A satellite antenna stands at the end of a sloping 12 mm tube beside a drone's body. Design the piece that holds the tube to the frame.

Origin: midway between two frame plates, whose inner faces are at z = ±12; x points outward. Both plates end at x = 13 and have 3.4 mm bolt holes at (0, ±19). The lower one, 2 mm thick, also has 3.3 mm locating holes at (8, ±9). The tube starts at x = 51, z = 6 and rises outward at 28°. A 1.8 mm antenna lead leaves it and must reach the space between the plates.

A speed controller, 24 mm wide and 12 mm high, lies on the lower plate and reaches out to x = 3, turned 4° to your axis. The body's skirt crosses at about x = 18 through an opening 27 mm wide that ends at z = 12.3.

In a hard landing the antenna pulls down with 3 N at x = 238. 100 a year, outdoors.

The load is small: at the socket's mouth 3 N × 161 mm is 0.48 N m, under 2 MPa in the socket's 16 / 12.3 mm ring. Shape matters more, since a level fork must turn into a 28° socket with a wire way through it. PA12 powder printing makes that in one piece without tooling.

The inner end is a fork, 47 mm wide and 24 mm high, that fills the space between the plates. The two bolts pass right through it and clamp it. Its 28 mm gap straddles the controller and ends at x = 4.5, leaving room for the 4° turn.

Two 3 mm pegs, 1.8 mm long, stand in the lower plate and set the bracket's place. They don't stick out below. They can't keep it from tipping: its weight acts near x = 27, 14 mm beyond the plate's edge, so its outer end must be held or propped until the upper plate and bolts are on.

From the fork the body tapers, 26 mm wide where it passes the skirt. The socket holds 30 mm of tube with 0.3 mm of play for glue. A 5 mm bore at z = 6 leads the antenna's wire inward.

The model, in build123d:

```python
"""Mast bracket. Its fork is bolted between the plates, astride a speed controller."""

import math
from build123d import *

CENTRE = [(0, 0)]
CLEAR = {2: 2.4, 2.5: 2.9, 3: 3.4}  # ISO 273 medium
SLIP = 0.3  # play of printed fits
LEAD_IN = 0.4  # chamfer of bores and spigots
THROUGH = 30  # a cut that clears any wall
CLAMP_H = 12
COAX_WAY_D = 5
MAST_BOLT_Y = 19
MAST_PEGS = [(8, -9), (8, 9)]  # stand in the bottom plate
MAST_PEG = (3, 1.8)
MAST_D = 12
MAST_SLOPE = 28
MAST_START = (51, 6)
MAST_SOCKET = 30
MAST_SOCKET_D = 16
MAST_FLOOR = 4
COAX_Z = 6
FORK = (-6, 11, 47)  # inner end, outer end and width
FORK_GAP = (4.5, 28)  # floor and width
MAST_ROOT_W = 26
MAST_ROOT = [(9, MAST_ROOT_W, -CLAMP_H, CLAMP_H), (25, MAST_ROOT_W, -CLAMP_H, CLAMP_H), (60, 18, -8, 13), (78, 10, 11, 22)]  # x, width, bottom, top


def post(d, z0, z1, at=CENTRE, mode=Mode.ADD):
    """Upright cylinders from z0 to z1."""
    with Locations(*[(x, y, (z0 + z1) / 2) for x, y in at]):
        Cylinder(d / 2, abs(z1 - z0), mode=mode)


def hole(d, z0, z1, at=CENTRE):
    post(d, z0, z1, at, Mode.SUBTRACT)


def bar(d, start, way, length, mode=Mode.ADD):
    """A cylinder along any direction."""
    with Locations(aim(start, way)):
        Cylinder(d / 2, length, align=(Align.CENTER, Align.CENTER, Align.MIN), mode=mode)


def bore(d, start, way, length):
    bar(d, start, way, length, Mode.SUBTRACT)


def lead_in(d, mouth, way, size=LEAD_IN):
    """The chamfer at the mouth of a bore."""
    with Locations(aim(mouth, way)):
        Cone(d / 2 + size, d / 2, size, align=(Align.CENTER, Align.CENTER, Align.MIN), mode=Mode.SUBTRACT)


def block(w, l, z0, z1, at=CENTRE, r=0, mode=Mode.ADD):
    """Upright blocks, w along x and l along y, with corners of radius r."""
    with BuildSketch(Plane.XY.offset(min(z0, z1))) as plan:
        with Locations(*at):
            RectangleRounded(w, l, r) if r else Rectangle(w, l)
    extrude(plan.sketch, abs(z1 - z0), mode=mode)


def pocket(w, l, z0, z1, at=CENTRE, r=0):
    block(w, l, z0, z1, at, r, Mode.SUBTRACT)


def aim(point, way):
    """A place whose z axis points that way."""
    return Plane(point, z_dir=way).location


LEFT = (1, 0, 0)
SLOPE = Vector(math.cos(math.radians(MAST_SLOPE)), 0, math.sin(math.radians(MAST_SLOPE)))

start = Vector(MAST_START[0], 0, MAST_START[1])
with BuildPart() as bracket:
    block(FORK[1] - FORK[0], FORK[2], -CLAMP_H, CLAMP_H, [((FORK[0] + FORK[1]) / 2, 0)], r=4)
    pocket(THROUGH, FORK_GAP[1], -CLAMP_H, CLAMP_H, [(FORK_GAP[0] - THROUGH / 2, 0)])
    for x, w, low, high in MAST_ROOT:
        with BuildSketch(Plane.YZ.offset(x)):
            with Locations((0, (low + high) / 2)):
                RectangleRounded(w, high - low, 3)
    loft(ruled=True)
    bar(MAST_SOCKET_D, start - SLOPE * MAST_FLOOR, SLOPE, MAST_SOCKET + MAST_FLOOR)
    bore(MAST_D + SLIP, start, SLOPE, 2 * MAST_SOCKET)
    lead_in(MAST_D + SLIP, start + SLOPE * MAST_SOCKET, -SLOPE)
    bore(COAX_WAY_D, (0, 0, COAX_Z), LEFT, MAST_START[0] + MAST_FLOOR)
    hole(CLEAR[3], -CLAMP_H, CLAMP_H, [(0, -MAST_BOLT_Y), (0, MAST_BOLT_Y)])
    post(MAST_PEG[0], -CLAMP_H - MAST_PEG[1], -CLAMP_H, MAST_PEGS)

result = bracket.part
```
